When a robot's mowing deck is lowered, two studs on its rear cross tube come to rest against rubber buffers on the chassis. From the tube's rear face, 20 mm high with 2.5 mm corner radii, the buffer's face is 31 mm behind; the buffer is 25 mm across and on the same axis. The deck's weight puts 154 N on each stud, and a stump caught by an outer mowing head up to 1.5 kN. The tube is stainless and everything gets wet; 200 studs a year.

This is a short strut in compression, 31 mm long because that is the distance to the buffer. I turn it from stainless 304 bar, to be welded to the tube.

The body is 18 mm in diameter with a 1.5 mm chamfer at the foot. The foot is then 15 mm across, exactly the flat that the tube leaves between its rounded corners, and the chamfer makes room for the weld.

The last 11 mm step down to 14 mm, with a chamfered end, so the tip lands well inside the 25 mm buffer even if the deck is a few millimetres off. At 1.5 kN the 12 mm flat presses with 13 MPa: nothing for steel, but hard on rubber, so the buffer should be checked after such a blow.

The model, in FreeCAD:

```python
"""Stop stud."""

import FreeCAD as App
import Part
from FreeCAD import Vector

STUD_D = 18
STUD_TIP_D = 14
STUD_L = 31
STUD_TIP_L = 11


def turn(profile):
    """Revolves corners (radius, z) about z."""
    points = [Vector(r, 0, z) for r, z in profile]
    face = Part.Face(Part.makePolygon(points + points[:1]))
    return face.revolve(Vector(0, 0, 0), Vector(0, 0, 1), 360)


def stud_profile():
    r, tip, step = STUD_D / 2, STUD_TIP_D / 2, STUD_L - STUD_TIP_L
    return [(0, 0), (r - 1.5, 0), (r, 1.5), (r, step - 1), (r - 1, step), (tip, step), (tip, STUD_L - 1), (tip - 1, STUD_L), (0, STUD_L)]


stud = turn(stud_profile())

result = stud
Part.show(result)
```
